Two light-beam heads face each other across the path of a plunger, and this shelf carries them. Places are given from the sensor bracket's centre plane towards the near side, and up from the bracket arm's top.

- Support: a flat web with two M3 threads, 33 and 58 mm out, 54 mm up. Beside the amplifier the web reaches 76 mm out, from 40 to 75.5 mm up.
- Amplifier on the same web: it reaches 15.8 mm out and 64 mm up, and the heads' leads enter it at the top.
- Heads: each sits on its own tab, 14 mm wide, held by two M3 screws 7 mm apart and 32 mm out. The tabs are centred 92.5 and 133.5 mm up, and their ends reach 77.5 mm out.
- Cable clip: a stick-on base, 10 mm wide, centred 18 mm out and 108 mm up.
- The plunger's end passes 7 mm in front of the web's jointing face.

The parts weigh a few grams each. The surface gets wiped down. Make 150 a year.

The plunger passes only 7 mm in front of the web, so the shelf has to be a flat plate with nothing standing up from it. I cut it by laser from 1.52 mm 304 sheet, which leaves about 5.5 mm for tabs, clip and plunger. It has no bends and is polished for wiping.

It is 103 mm tall, from 44 to 147 mm up, so it covers both the support's screws and the upper tab. The lower part spans 24 to 68 mm out and stays 8 mm clear of the amplifier. Above 76.5 mm it widens to 10 mm from the centre plane, because the cable clip needs a flat face there.

The two fixing holes are Ø3.4. The tabs' screws go into threads tapped in the sheet, since nuts behind it would be hard to hold. Two spare M3 threads lie between the tabs. The free corners are cut off by 5 mm so that they do not catch a cloth.

CAD program (CadQuery, mm):

```python
"""Sensor shelf.

x = 0 is the bracket's centre plane, and the near side lies at negative x; y runs up from the arm's top.
The face at z = 0 lies on the support's web.
"""

import cadquery as cq

CLEAR = {2: 2.4, 2.5: 2.9, 3: 3.4, 4: 4.5, 5: 5.5, 6: 6.6, 8: 9}
SHEET_T = 1.52


def both(*places):
    """Each place and its mirror image across x."""
    return [(x, side * y) for x, y in places for side in (1, -1)]


AXIS_Z = 300  # height over the machine's foot, like ARM_TOP; the plunger's place is measured down from here
BEAM_Y = -12
POD_X = 46
CORNER = 5
PLUNGER_AT = (POD_X + 92, -84)
ARM_TOP = 54
UPRIGHT_TOP = 75.5
SHELF_BOTTOM, SHELF_H, SHELF_NEAR, SHELF_FAR, SHELF_NECK = 44, 103, -68, -10, -24
SHELF_BOLTS = [(-58, 54), (-33, 54)]  # places across the bracket and above the arm's top
BEAM_AT = (PLUNGER_AT[1] - BEAM_Y, AXIS_Z - PLUNGER_AT[0] - ARM_TOP)
TAB_Z = (BEAM_AT[1] + 25.5, BEAM_AT[1] - 15.5)
LENS_AT = 5.5
TAB_NEAR = BEAM_AT[0] - LENS_AT
TAB_L = 51.5
TAB_BOLTS = both((TAB_L - 6, 3.5))
SPARE_HOLES = [(TAB_NEAR + TAB_BOLTS[0][0], BEAM_AT[1] + up) for up in (0, 7)]

SHELF_TAB_BOLTS = [(TAB_NEAR + x, z + y) for z in TAB_Z for x, y in TAB_BOLTS]

low, high = SHELF_BOTTOM, SHELF_BOTTOM + SHELF_H
shelf = (
    cq.Workplane("XY")
    .polyline([
        (SHELF_NEAR, low),
        (SHELF_NECK, low),
        (SHELF_NECK, UPRIGHT_TOP + 1),
        (SHELF_FAR - CORNER, UPRIGHT_TOP + 1),
        (SHELF_FAR, UPRIGHT_TOP + 1 + CORNER),
        (SHELF_FAR, high - CORNER),
        (SHELF_FAR - CORNER, high),
        (SHELF_NEAR + CORNER, high),
        (SHELF_NEAR, high - CORNER),
    ])
    .close()
    .extrude(SHEET_T)
    .faces(">Z")
    .workplane(origin=(0, 0, SHEET_T))
    .pushPoints(SHELF_BOLTS)
    .hole(CLEAR[3])
    .pushPoints(SHELF_TAB_BOLTS + SPARE_HOLES)
    .hole(3)
)

result = shelf
```
